An electrical cabinet hangs under the end of a rail cart. Please design its main body; separate side plates and two front doors complete it.

Take the centre of its back as datum. The cabinet bolts to two steel uprights, 63.5 mm wide, 412 mm each side, with M8 screws 100 mm above and 150 mm below. A mounting plate stands off the back on four M6 standoffs at 744 x 244 mm, centred 37 mm below. Nineteen M16 cable glands must enter from behind, 118 mm up, at 40 mm pitch. The doors close 300 mm in front of the back and press soft seals against the front rim.

Room: 1,000 mm wide, 440 mm high, 330 mm deep. Doors and equipment weigh about 30 kg. Dust and some splashing. 50 a year.

Back, top and bottom come from one sheet, folded four times, so no seam runs along the top where water would find it. The side plates weld into the open ends.

The shell is 900 mm wide, 400 mm high and 300 mm deep. At the front, 25 mm lips turn inward at top and bottom; they stiffen the long free edges and give the door seals a flat face.

At 50 a year a press tool would not pay, and laser cutting makes every hole while the sheet is flat: nineteen of 16.3 mm for glands, four of 9 mm for the hanger screws, and four of 8.7 mm for clinched standoffs. Four M8 screws share the weight near the back's outer edges, so 1.52 mm DC01 is enough, and it folds cleanly to a 1.52 mm radius. It is powder coated after welding.

CAD program (OpenSCAD, mm):

```openscad
// Box shell. Back, top and bottom with their front lips; z points to the doors.

$fn = 96;
eps = 0.01;

T1 = 1.52;
FLANGE_H = 20;
RAIL_Z = FLANGE_H;
CAB_W = 900;
CAB_H = 400;
CAB_D = 300;
CAB_LIP = 25;
SHEET_R = 1.52;
HANGER_Y = 412;
HANGER_SCREWS = [-150, 100];
CAB_Z = RAIL_Z + 50 + CAB_H / 2;
GLAND_Z = 388;
GLANDS = [for (k = [-9:9]) 40 * k];
PLATE_Z = 233;
PLATE_SCREWS = [744, 244];
BOTH = [-1, 1];

function four(dx, dy, x = 0, y = 0) =
    [for (i = BOTH, j = BOTH) [x + i * dx / 2, y + j * dy / 2]];

// The cabinet's section, moved in by inset, with corners of radius r.
module outline(inset, r) {
    m = inset + r;
    offset(r = r)
        translate([m - CAB_H / 2, m])
            square([CAB_H - 2 * m, CAB_D - 2 * m]);
}

// Sheet of thickness T1, bent with the inner radius SHEET_R, open between the lips.
module folded() {
    difference() {
        outline(0, SHEET_R + T1);
        outline(T1, SHEET_R);
        translate([CAB_LIP - CAB_H / 2, CAB_D / 2])
            square([CAB_H - 2 * CAB_LIP, CAB_D / 2 + eps]);
    }
}

// Holes through the back.
module holes(d, points) {
    for (p = points)
        translate([p[0], p[1], -eps])
            cylinder(d = d, h = T1 + 2 * eps);
}

difference() {
    rotate([90, 0, 90])
        linear_extrude(height = CAB_W, center = true)
            folded();
    holes(16.3, [for (y = GLANDS) [y, GLAND_Z - CAB_Z]]);
    holes(9, [for (s = BOTH, z = HANGER_SCREWS) [s * HANGER_Y, z]]);
    holes(8.7, four(PLATE_SCREWS[0], PLATE_SCREWS[1], 0, PLATE_Z - CAB_Z));  // clinch standoffs M6
}
```
